The shop's air hose plugs into a water separator at the back of a cabinet. Design its support, which has to take the pushing and pulling at the hose: 100 N along y.

The support stands on two bearers, 20 mm wide, with M6 threads at (0, ±62.5). Take the middle between these as datum, y to the rear, heights from the bearers' top. The separator's body is 40 mm square, centred at (0, 44), with its ports facing front and rear 143.5 mm up. Two M4 screws pass through it from the right, at y = 31 and 57, 155.5 mm up. Its bowl ends 33 mm above the bearers, and a 6 mm drain tube runs on from there through the cabinet floor at (0, 40).

The side wall is at x = -50 and the rear cover at y = 80. Drops of water may fall on the part when the tube is changed. 300 a year.

Hose forces run front to back, so I put the upright sheet in that same plane, against the separator's left face. The load then acts along the sheet, not across it. At the feet it becomes 100 x 143.5 / 125 = 115 N, up at one bearer and down at the other. The sheet's middle is 21 mm to the left of the M6 screws and the foot ends 16 mm to their right, so the foot can pry a screw with up to 115 x (21 + 16) / 16 = 266 N, which is little. The foot itself bends from the edge of the screw's head, 5 mm off its axis: 115 x (21 - 5) = 1840 Nmm. If only 25 mm of its length share this, twice the 12.5 mm from screw to end, the stress is 1840 / (25 x 2 x 2 / 6) = 110 MPa. DC01 may yield from 140 MPa, so it holds.

The part is an angle of 2 mm DC01, cut by laser and folded once, then zinc plated against the drops. Its foot is 150 mm long and so covers both bearers; it is 38 mm wide and has 7 mm holes for the screws. A 12 mm hole between them passes the drain tube.

The upright is 165 mm high. Only 28 mm remain between it and the side wall, too little for a spanner. Two 5.4 mm holes therefore take pressed-in M4 nuts, and the screws are driven from the right.

In front of the separator the upper corner carries nothing. A sloping cut removes it and leaves 56 mm of top edge beside the 40 mm body.

The part in CadQuery (millimetres):

```python
"""Filter bracket."""

import cadquery as cq

SIDES = (-1, 1)  # left, right
SHEET = 1.5  # the cabinet floor; the bracket is 2 thick, and so is the inner radius of its bend
LOOSE_M6 = 7
CABINET_Z = 1040
FLOOR_Z = CABINET_Z + SHEET
AIR_UNIT = 40
CORE_Y = 520
TONGUE = 50
LIMB = TONGUE / 2
CORE_W = 3 * TONGUE
CORE_BOLT_Y = (CORE_W - LIMB) / 2
BEARER_H = 40
DECK_Z = FLOOR_Z + BEARER_H
FILTER_X, FILTER_Y, FILTER_Z, FILTER_SCREWS = -348, 564, 1225, [(-13, 12), (13, 12)]
FILTER_BRACKET_T, FILTER_BRACKET_W, FILTER_BRACKET_L, FILTER_BRACKET_H = 2, 38, 150, 165
FILTER_BRACKET_TOE, FILTER_BRACKET_TOP = 125, 56  # what the cut corner leaves of its front and top edges
DRAIN_AT = (FILTER_X, 560)
DRAIN_HOLE = 12
CLINCH = {4: (5.4, 7.9), 5: (6.4, 8.7)}  # hole, body


t, half, mid = FILTER_BRACKET_T, FILTER_BRACKET_L / 2, FILTER_Y - CORE_Y
back, top = -AIR_UNIT / 2 - t, FILTER_BRACKET_H

corner = (
    cq.Workplane("YZ")
    .polyline([(-half, FILTER_BRACKET_TOE), (half - FILTER_BRACKET_TOP, top), (-half, top)])
    .close()
    .extrude(FILTER_BRACKET_W, both=True)
)

bracket = (
    cq.Workplane("XZ")
    .moveTo(back, top)
    .lineTo(back, 2 * t)
    .tangentArcPoint((2 * t, -2 * t))
    .lineTo(back + FILTER_BRACKET_W, 0)
    .lineTo(back + FILTER_BRACKET_W, t)
    .lineTo(back + 2 * t, t)
    .tangentArcPoint((-t, t))
    .lineTo(back + t, top)
    .close()
    .extrude(half, both=True)
    .cut(corner)
)

bracket = (
    bracket.copyWorkplane(cq.Workplane("XY"))
    .pushPoints([(0, side * CORE_BOLT_Y) for side in SIDES])
    .circle(LOOSE_M6 / 2)
    .cutBlind(t)
    .copyWorkplane(cq.Workplane("XY"))
    .pushPoints([(0, DRAIN_AT[1] - CORE_Y)])
    .circle(DRAIN_HOLE / 2)
    .cutBlind(t)
    .copyWorkplane(cq.Workplane("YZ", origin=(back, 0, 0)))
    .pushPoints([(mid + y, FILTER_Z - DECK_Z + z) for y, z in FILTER_SCREWS])
    .circle(CLINCH[4][0] / 2)
    .cutBlind(t)
)

result = bracket
```
